In a spacecraft gimbal, a wave spring must push on the outer ring of a 12 × 21 × 5 mm bearing with 40 N, and this part passes the force on. From the bearing's outer face, a screwed retainer's face lies 1.8 mm away, give or take the bearings' width tolerances. The spring is 20.7 mm outside and 17.5 mm inside, and gives its 40 N at 1.0 mm height against the retainer. The bore round everything is 21.04 mm, in aluminium. A 14 mm hub turns through the middle, and with it the bearing's inner ring, which is 14.9 mm outside and level with the outer ring's face. The bearing's outer ring is solid from 18.2 mm outwards. Under launch load the bearing may move only 0.07 mm before it is stopped; cold to −70 °C uses 0.035 mm of that. Two go into each gimbal, 40 a year.

The ring does two jobs: it spreads the spring's force, and it stops the bearing before the spring is crushed. So it is a flat flange with a short sleeve inside the spring.

The flange is 0.8 mm thick, which leaves the spring its 1.0 mm. At 20.97 mm it slides in the 21.04 mm bore and covers the bearing's solid ring. The sleeve is 17.2 mm outside, to pass through the spring, and 1.73 mm from the bearing face, which leaves the 0.07 mm gap. The 15.4 mm bore clears the turning inner ring by 0.25 mm all round, and the hub by 0.7 mm.

Bearing widths vary by more than the gap allows, so the length cannot come off the lathe finished. The ring is turned from stainless 303 and parted off with stock on the bearing face. Both ends are ground flat, the bearing face to suit its own module.

The part in build123d (millimetres):

```python
"""Thrust ring. Passes the 40 N of preload to the rear outer ring. Its bearing face is ground to suit, so that its sleeve meets the retainer after 0.07 under a launch load."""

from build123d import *

PLAY = 0.03  # off the shaft of a sliding fit
SEAT_D = 21
THRUST_BORE, THRUST_T, SNUBBER_D, SNUBBER_GAP, PRELOAD_H = 15.4, 0.8, 17.2, 0.07, 1  # the housing takes half of the gap at -70 C


def half_section(points):
    with BuildSketch(Plane.XZ) as sketch:
        with BuildLine():
            Polyline(*[(d / 2, z) for d, z in points], close=True)
        make_face()
    return sketch.sketch


def turned(points, at=(0, 0), mode=Mode.ADD):
    """Revolves a half section of (diameter, z) about an upright through at."""
    revolve(Pos(*at) * half_section(points), Axis((*at, 0), (0, 0, 1)), mode=mode)


THRUST_H = THRUST_T + PRELOAD_H - SNUBBER_GAP
THRUST_RING = [(SNUBBER_D, THRUST_H), (SNUBBER_D, THRUST_T), (SEAT_D - PLAY, THRUST_T), (SEAT_D - PLAY, 0)]

with BuildPart() as part:
    turned([(THRUST_BORE, THRUST_H), *THRUST_RING, (THRUST_BORE, 0)])

result = part.part
```
